Design the upper case of a 380 V, 25 A contactor. It holds the fixed contacts, guides the moving carrier and keeps phases and arcs apart (6 kV impulse). Heights are from the panel, x and y from the centre.

- Ways at x -17.8, -4.6 and 8.6 (main) and 20.5 (auxiliary).
- Contact strips enter from both ends, 1.5 thick, underside at z 65.5. Main: 11.5 wide, with an 8.6 tongue inside y 19.7. Auxiliary: 8.9 and 5.3, inside y 17.2. Each carries a contact rivet in through your wall: head 6 x 1.5 high on top, tail 4.5 x 0.6 below (auxiliary 4 x 1.2 and 3 x 0.4). Round collars hang under the screw holes, 5.5 wide and 1.5 deep (auxiliary 5 and 1.4).
- M4 screws at y ±26 end at z 59.5; auxiliary M3.5 at y ±21.5, z 61.
- Carrier towers, 9.3 wide (the first runs out to x -23.8; auxiliary 6.5) and 10 long in y, have tops at z 85.7 or higher. The carrier stops against you at z 58.5 and drops 5 mm.
- Under the carrier's plate (44 x 35.4) hangs the magnet's armature, 19 wide over its rivets and 57 long in y, top at z 56.4.
- Coil terminals A2 at (19, -28.8) and A1 at (-19, 28.8), in holders up to z 51. Their screws are driven from above, leaning 20° outward.
- Steel arc plates, 9.9 x 9 x 1, stand on the main strips at y 16.7 to 17.7.
- Base: 53 wide, meets you at z 38.5 (sides) and 44 (ends); 2.9 mm screws at (6.2, 39) and (-6.2, -39). It has slots for your locating tongues at x 0 to 11, y -33 to -35, and x -11 to 0, y 33 to 35, down to z 39.4; a notch in each side, 15.6 wide, down to z 35.3; and slotted feet at (20.7, 24) and (-20.7, -24).
- Add-on block: dovetail 24/27 wide, top at z 86.5, at x ±18 to ±25.

Yearly need: 100,000.

Carrier and contacts enter from below and from the two ends, so the piece is moulded with a core from below and a slide at each end. PA6-GF30 V0 stands up to the arcs' heat without feeding a flame.

Each main pole has a chamber 10.2 mm wide, with 3 mm of wall to the next. The terminal bays have 2.4 mm ribs between them, running out to y 37, beyond the strips. Grooves 0.4 mm deep hold the strips' edges. They have no draft, because they must grip.

Skirts hang from the roof down to z 78. With the carrier down, its lowest tower top is at 80.7, so they still lap it by 2.7 mm and screen the live bridges from above. Arc gas leaves by a slit 7.8 x 2.5 mm high in each main bay's inner wall.

Ribs and a stop form a blind slot for each arc plate. The M4 screws end in closed cups, 0.5 mm clear of the floor, and so lock the strips in. The dovetail's undercut is formed by the end slides. The three dimples in the left side, 0.2 mm deep with square edges, are undercut to the core, the cavity and both slides, and would tear as the mould opens. Nothing sits in them, so they must be left out before the tool is cut; the model still has them.

The model, in CadQuery:

```python
"""Housing."""

from math import radians, tan

import cadquery as cq

DRAFT = 0.5
WALL = 2
PLAY = 0.2
EDGE_R = 0.6
SLOPE = tan(radians(DRAFT))
BOTH = (1, -1)
OUT = 45  # beyond every piece
SIDE, BODY, NOSE_X, NOSE_Y = 26.5, 19.5, 13.5, 35
SEAM, NOSE_SEAM = 38.5, 44
ROOM_Y = 18.1
LUG_X, LUG_Y, LUG_Z = 2.5, 42.5, (34.5, 51)
LUG_CORE = (9.3, 11.8, 36, 40.8)
CASE_SCREW = (6.2, 39)
CASE_HOLE = 3.2
TONGUE_X, TONGUE_Z = (0, 11), 39.5
WINDOW_Y, WINDOW_Z, TAB_Y, TAB_Z = 5.5, 53, 7.7, 35.5
PITCH, MID_POLE, AUX_X = 13.2, -4.6, 20.5
POLES = [MID_POLE + i * PITCH for i in (-1, 0, 1)]
BAY, AUX_BAY, AUX_BACK = 10.8, 8.2, 17
CHAMBER, CHAMBER_Y, SKIRT_Y, SKIRT_Z, CUP_WALL = 10.2, 17.9, 6.7, 78, 1
LEFT_IN, RIGHT_IN = POLES[0] - BAY / 2, AUX_X + AUX_BAY / 2
RIB_Y, RIB_R, AUX_WALL_Y = 37.3, 0.35, 29.5
STOP_Z, CEILING, BAY_Z, BED_Z, RIB_Z, DECK_Z, TOP_Z, HEAD_Z = 58.5, 60.5, 62.5, 63.6, 82, 83.5, 86.5, 91
SHELF_Y, AUX_SHELF_Y, APRON_Z = 30.5, 26, 54.5
GROOVE, FLARE_Y, FLARE_Z = 0.4, 32, 70
VENT_Z, VENT_RIM = (76.5, 79), 1.2
BRACE_Y, BRACE_Z, WING_Z = 24.3, 47.7, (57, 64)
PLATFORM_X, PLATFORM_Y, DOVETAIL_Y = 17, 16.5, (12, 13.5)
SOCKET, SOCKET_AT = 4.4, (22.4, 9)
GUIDE_X, GUIDE_Y, WEB_SLOT = 24.2, 5.4, 2
DIMPLE, DIMPLE_DEPTH, DIMPLES = (1.4, 2.4), 0.2, ((-8, 77.5), (8, 77.5), (0, 66))
TRACK_X, TRACK_LIP, TRACK_Z, TAG_X, TAG_DEPTH = 8.7, 1.6, 88.2, 11, 1.2
TAG_RIM, TAG_Y, PRONG_X, PRONG = 1, 7, 5.7, (3.5, 2.5)
FLANGE_X = 20
FLANGE_Y = 17.6
HOLDER_Y = (33.5, 36)
STRIP_Z = 65.5
STRIP_T = 1.5
STRIP_TOP = STRIP_Z + STRIP_T
TIP = dict(d=6, h=1.5, shank=3)
AUX_TIP = dict(d=4, h=1.2, shank=2)
TAIL_D, TAIL_H = 1.5, 0.2  # the closing head, in shanks
MAIN = dict(bay=BAY, back=BODY, shelf=SHELF_Y, tongue=8.5, screw_y=26, thread=4, cup_z=58.9,
            chamber=CHAMBER, reach=CHAMBER_Y, tip=TIP)
AUX = dict(bay=AUX_BAY, back=AUX_BACK, shelf=AUX_SHELF_Y, tongue=5.2, screw_y=21.5, thread=3.5, cup_z=60.4,
           chamber=7.4, reach=15.2, tip=AUX_TIP)
WAYS = [(x, MAIN) for x in POLES] + [(AUX_X, AUX)]
ARC_T = 1
ARC_Y = 17.7
ARC_Z = 76
ARC_RIB = 1.1


def rect(u0, u1, v0, v1):
    return [(u0, v0), (u1, v0), (u1, v1), (u0, v1)]


def about(u, width, v0, v1):
    return rect(u - width / 2, u + width / 2, v0, v1)


def flip(points, su, sv):
    return [(su * u, sv * v) for u, v in points]


def mirrored(points):
    """A whole outline from its right half."""
    return points + flip(points, -1, 1)[::-1]


def prism(outline, start, end, on):
    """Draws a list of corners (u, v) at start and extrudes to end, without draft."""
    return cq.Workplane(on).workplane(offset=start).polyline(outline).close().extrude(end - start)


def pad(outline, start, end, on="XY", r=0, draft=DRAFT):
    """A block on a rectangle at start, reaching to end and narrowing by the draft."""
    (u0, v0), _, (u1, v1), _ = outline
    width, depth, height = abs(u1 - u0), abs(v1 - v0), abs(end - start)
    base = cq.Workplane(on).workplane(offset=start).center((u0 + u1) / 2, (v0 + v1) / 2)
    if r:
        sketch = cq.Sketch().rect(width, depth).vertices().fillet(r)
        return base.placeSketch(sketch).extrude(end - start, taper=draft)
    inset = height * tan(radians(draft))
    x_dir, way = base.plane.xDir, base.plane.zDir * (end - start)
    # a wedge narrows along its y
    upright = cq.Workplane(cq.Plane(base.plane.origin, x_dir, x_dir.cross(way)))
    return upright.wedge(width, height, depth, inset, inset, width - inset, depth - inset, centered=(True, False, True))


def peg(x, y, d, start, end, draft=DRAFT):
    """A round pad of diameter d at start."""
    height = abs(end - start)
    cone = cq.Solid.makeCone(d / 2, d / 2 - height * tan(radians(draft)), height,
                             cq.Vector(x, y, start), cq.Vector(0, 0, end - start))
    return cq.Workplane(obj=cone)


def tongue(play=0):
    """Outline of the tongues that locate the housing in the base."""
    x0, x1 = TONGUE_X[0] - play, TONGUE_X[1] + play
    return [(x0, NOSE_SEAM), (x0 + 0.8, TONGUE_Z - play), (x1 - 0.8, TONGUE_Z - play), (x1, NOSE_SEAM)]


def lug():
    """One of the lugs by which base and housing are screwed together."""
    y0 = NOSE_Y - 1.5
    sketch = cq.Sketch().rect(NOSE_X - LUG_X, LUG_Y - y0).vertices(">Y").fillet(1)
    base = cq.Workplane("XY", origin=((LUG_X + NOSE_X) / 2, (y0 + LUG_Y) / 2, LUG_Z[1]))
    return base.placeSketch(sketch).extrude(NOSE_SEAM - LUG_Z[1], taper=DRAFT)


def housing_room():
    """Magnet room, arc chambers and carrier guide. Skirts under the roof lap the towers over the whole stroke"""
    room = pad(about(0, 2 * (SIDE - WALL), -ROOM_Y, ROOM_Y), SEAM, STOP_Z, r=1)
    room = room.union(pad(about(0, 2 * (NOSE_X - WALL), WALL - NOSE_Y, NOSE_Y - WALL), SEAM, STOP_Z))
    for x, way in WAYS:
        room = room.union(pad(about(x, way["chamber"], -way["reach"], way["reach"]), STOP_Z, SKIRT_Z))
        room = room.union(pad(about(x, way["chamber"], -GUIDE_Y, GUIDE_Y), STOP_Z, TOP_Z))
    for s in BOTH:
        room = room.union(pad(flip(about(0, 2 * (NOSE_X - WALL), BODY, NOSE_Y - WALL), s, s), SEAM, CEILING))
        for x, way in WAYS:
            room = room.union(pad(flip(about(x, way["chamber"], SKIRT_Y, way["reach"]), 1, s), STOP_Z, RIB_Z))
        for x in POLES[1:]:
            room = room.union(pad(flip(about(x, CHAMBER, SKIRT_Y, PLATFORM_Y - WALL), 1, s), STOP_Z, TOP_Z - WALL))
    room = room.union(pad(about(MID_POLE, CHAMBER, WALL - PLATFORM_Y, -TAG_X), STOP_Z, TRACK_Z))
    room = room.union(pad(rect(-GUIDE_X, POLES[0], -GUIDE_Y, GUIDE_Y), STOP_Z, TOP_Z))
    return room.union(pad(rect(POLES[0], AUX_X, -WEB_SLOT, WEB_SLOT), STOP_Z, TOP_Z))


def housing_underside():
    """What is cut away under the two ends of the housing."""
    brace = [(BODY, SEAM), (BODY + 0.1, BRACE_Z), (BRACE_Y, BRACE_Z), (NOSE_Y, STOP_Z), (OUT, STOP_Z), (OUT, SEAM)]
    under = cq.Workplane("XY")
    for s in BOTH:
        under = under.union(pad(flip(rect(NOSE_X, RIGHT_IN, BODY, OUT), s, -s), SEAM, CEILING))  # over a coil terminal
        under = under.union(pad(flip(rect(FLANGE_X, OUT, HOLDER_Y[0] - PLAY, OUT), s, -s), SEAM, LUG_Z[1] + PLAY))
        # over a slotted foot
        under = under.union(pad(flip(rect(NOSE_X, RIGHT_IN if s > 0 else -LEFT_IN, BODY, OUT), s, s), SEAM, CEILING))
        under = under.union(prism(flip(brace, s, 1), s * FLANGE_X, s * OUT, "YZ"))
        under = under.union(pad(flip(rect(-FLANGE_X, FLANGE_X, NOSE_Y, OUT), s, s), SEAM, STOP_Z))
        under = under.union(pad(flip(rect(-RIGHT_IN, FLANGE_X + PLAY, FLANGE_Y, OUT), s, s), SEAM, NOSE_SEAM))
        under = under.union(pad(flip(rect(FLANGE_X, OUT, -WINDOW_Y, WINDOW_Y), s, s), TAB_Z, WINDOW_Z))
        under = under.union(pad(flip(rect(LEFT_IN, -NOSE_X, SHELF_Y, OUT), 1, s), SEAM, BED_Z))
        under = under.union(pad(flip(about(AUX_X, AUX_BAY, AUX_SHELF_Y, OUT), 1, s), SEAM, BED_Z))
    return under


deck_x = SIDE - (DECK_Z - SEAM) * SLOPE
housing = pad(rect(-SIDE, SIDE, -RIB_Y, RIB_Y), SEAM, DECK_Z, r=1)

# seat of an add-on block: platform with dovetails and sockets, two tracks, and the tag frame
dovetail = mirrored([(DOVETAIL_Y[0], DECK_Z), (DOVETAIL_Y[1], TOP_Z - 0.8), (DOVETAIL_Y[1], TOP_Z)])
housing = (
    housing.union(prism(dovetail, -deck_x, deck_x, "YZ"))
    .union(pad(rect(-PLATFORM_X, PLATFORM_X, -PLATFORM_Y, PLATFORM_Y), DECK_Z, TOP_Z))
    .union(pad(about(MID_POLE, 2 * TRACK_X, -PLATFORM_Y, -GUIDE_Y), DECK_Z, HEAD_Z))
    .union(pad(about(MID_POLE, 2 * TAG_X, TRACK_Z, HEAD_Z), GUIDE_Y + 1, PLATFORM_Y - 0.3, "XZ", r=EDGE_R, draft=0))
    .cut(pad(about(MID_POLE, 2 * (TRACK_X - TAG_RIM), -BODY, -TAG_Y), HEAD_Z, HEAD_Z - TAG_DEPTH))
    .union(pad(about(MID_POLE, TRACK_X - TAG_RIM, -TAG_Y - 1.5, 0.5 - TAG_Y), HEAD_Z - TAG_DEPTH, HEAD_Z))
)
for s in BOTH:
    # for the tag's prongs
    housing = housing.cut(pad(about(MID_POLE + s * PRONG_X, PRONG[0], -TAG_Y - PRONG[1], -TAG_Y), HEAD_Z, TOP_Z))
    housing = housing.union(
        pad(rect(MID_POLE + s * CHAMBER / 2, MID_POLE + s * TRACK_X, GUIDE_Y, PLATFORM_Y), DECK_Z, HEAD_Z)
    )
    housing = housing.cut(
        pad(about(MID_POLE + s * TRACK_X, 2 * TRACK_LIP, TOP_Z, TRACK_Z), -PLATFORM_Y, -GUIDE_Y - WALL, "XZ", draft=0)
    )
    for t in BOTH:
        socket = about(SOCKET_AT[0], SOCKET, SOCKET_AT[1] - SOCKET / 2, SOCKET_AT[1] + SOCKET / 2)
        housing = housing.cut(pad(flip(socket, s, t), TOP_Z, DECK_Z))

# terminal bays, each with a bed and grooves for its strip, a channel for the collar and a port for the contact; the main ones also have a vent for arc gas
for s in BOTH:
    housing = housing.cut(pad(flip(rect(POLES[0], AUX_X, BODY, OUT), 1, s), DECK_Z, RIB_Z, draft=0))
    for x, way in WAYS:
        bay, back, tip, port = way["bay"], way["back"], way["tip"], way["reach"] - 1
        groove = [(back, STRIP_Z), (RIB_Y, STRIP_Z), (RIB_Y, FLARE_Z), (FLARE_Y, STRIP_TOP), (back, STRIP_TOP)]
        tail = about(x, TAIL_D * tip["shank"] + 2 * PLAY, STRIP_Z - TAIL_H * tip["shank"] - PLAY, STRIP_Z)
        housing = (
            housing.cut(pad(about(x, bay, STRIP_Z + 0.5, TOP_Z), s * RIB_Y, s * back, "XZ"))
            .cut(pad(about(x, way["thread"] + STRIP_T + 3 * PLAY, BED_Z, STRIP_TOP), s * RIB_Y, s * back, "XZ"))
            .cut(pad(about(x, bay, BAY_Z, TOP_Z), s * RIB_Y, s * (way["shelf"] - 1), "XZ"))
            .cut(prism(flip(groove, s, 1), x - bay / 2 - GROOVE, x + bay / 2 + GROOVE, "YZ"))  # grips, so no draft
            .cut(pad(about(x, way["tongue"], STRIP_Z, STRIP_TOP), s * back, s * port, "XZ", draft=0))
            .cut(pad(about(x, tip["d"] + 2 * PLAY, STRIP_Z, STRIP_TOP + tip["h"] + PLAY), s * back, s * port, "XZ", draft=0))
            .cut(pad(tail, s * back, s * port, "XZ", draft=0))
        )
    for x in POLES:
        housing = housing.cut(pad(about(x, CHAMBER - 2 * VENT_RIM, *VENT_Z), s * BODY, s * (BODY - 3), "XZ"))
        housing = housing.cut(
            pad(about(x, BAY + GROOVE, APRON_Z, BAY_Z + PLAY), s * RIB_Y, s * (NOSE_Y + (STOP_Z - SEAM) * SLOPE), "XZ")
        )
    housing = housing.cut(pad(about(GUIDE_X, WALL, *VENT_Z), s * RIB_Y, s * AUX_BACK, "XZ"))

# the right wall is shorter, and sweeps out over coil terminal A2
wing = [(-AUX_WALL_Y, DECK_Z), (-AUX_WALL_Y - 0.2, WING_Z[1]), (-RIB_Y, WING_Z[0]), (-RIB_Y, DECK_Z)]
housing = housing.cut(prism(wing, AUX_X, SIDE, "YZ"))
housing = housing.cut(pad(rect(AUX_X, OUT, AUX_WALL_Y, OUT), DECK_Z, SEAM))


def at_rib_end(edge):
    x, y, z = edge.Center().toTuple()
    return POLES[0] <= x <= AUX_X and abs(y) > NOSE_Y and FLARE_Z + 1 <= z <= DECK_Z


housing = housing.edges().filter(at_rib_end).fillet(RIB_R)
housing = housing.cut(housing_room())
for s in BOTH:
    housing = housing.union(pad(flip(rect(1 - SIDE, LEFT_IN, WINDOW_Y, TAB_Y), 1, s), STOP_Z, SEAM))  # cheeks of the window
    for x in [pole + t * CHAMBER / 2 for pole in POLES for t in BOTH]:  # blind slots for the arc plates: a rib in front, a stop above
        face = ARC_Y - ARC_T - PLAY / 2
        housing = housing.union(
            pad(flip(about(x, 2 * ARC_RIB, face - ARC_RIB, face), 1, s), STRIP_TOP + 0.5, RIB_Z, draft=-DRAFT)
        )
        housing = housing.union(pad(flip(about(x, 2 * ARC_RIB, face, ROOM_Y), 1, s), ARC_Z, RIB_Z, draft=-DRAFT))
for y, z in DIMPLES:
    bottom = (z - SEAM) * SLOPE + DIMPLE_DEPTH - SIDE
    housing = housing.cut(pad(about(y, DIMPLE[0], z, z + DIMPLE[1]), -SIDE, bottom, "YZ", r=EDGE_R, draft=0))
for inner, outer in ((LEFT_IN - 0.2, -SIDE), (SIDE - WALL, SIDE)):
    housing = housing.union(pad(rect(inner, outer, 0.2 - TAB_Y, TAB_Y - 0.2), SEAM, TAB_Z))
housing = housing.cut(housing_underside())

# apron under the first main pole's terminal at the -y end
apron = rect(LEFT_IN - 1, 1 - NOSE_X, -SHELF_Y - (CEILING - SEAM) * SLOPE, 1.5 - SHELF_Y)
housing = housing.union(pad(apron, CEILING, APRON_Z))
for s in BOTH:
    housing = (
        housing.union(lug().rotate((0, 0, 0), (0, 0, 1), 0 if s > 0 else 180))
        .cut(pad(flip(rect(*LUG_CORE), s, s), NOSE_SEAM, LUG_Z[1] - WALL))
        .cut(peg(s * CASE_SCREW[0], s * CASE_SCREW[1], CASE_HOLE, LUG_Z[1], NOSE_SEAM, draft=-DRAFT))
        .union(prism(flip(tongue(), s, 1), s * (NOSE_Y - WALL), s * NOSE_Y, "XZ"))
    )
    for x, way in WAYS:  # the screw's end stands in a closed cup, and so locks its strip in
        bore = way["thread"] + 2 * PLAY
        housing = housing.union(peg(x, s * way["screw_y"], bore + 2 * CUP_WALL, CEILING, way["cup_z"] - CUP_WALL))
        housing = housing.cut(peg(x, s * way["screw_y"], bore, STRIP_Z, way["cup_z"]))

result = housing
```
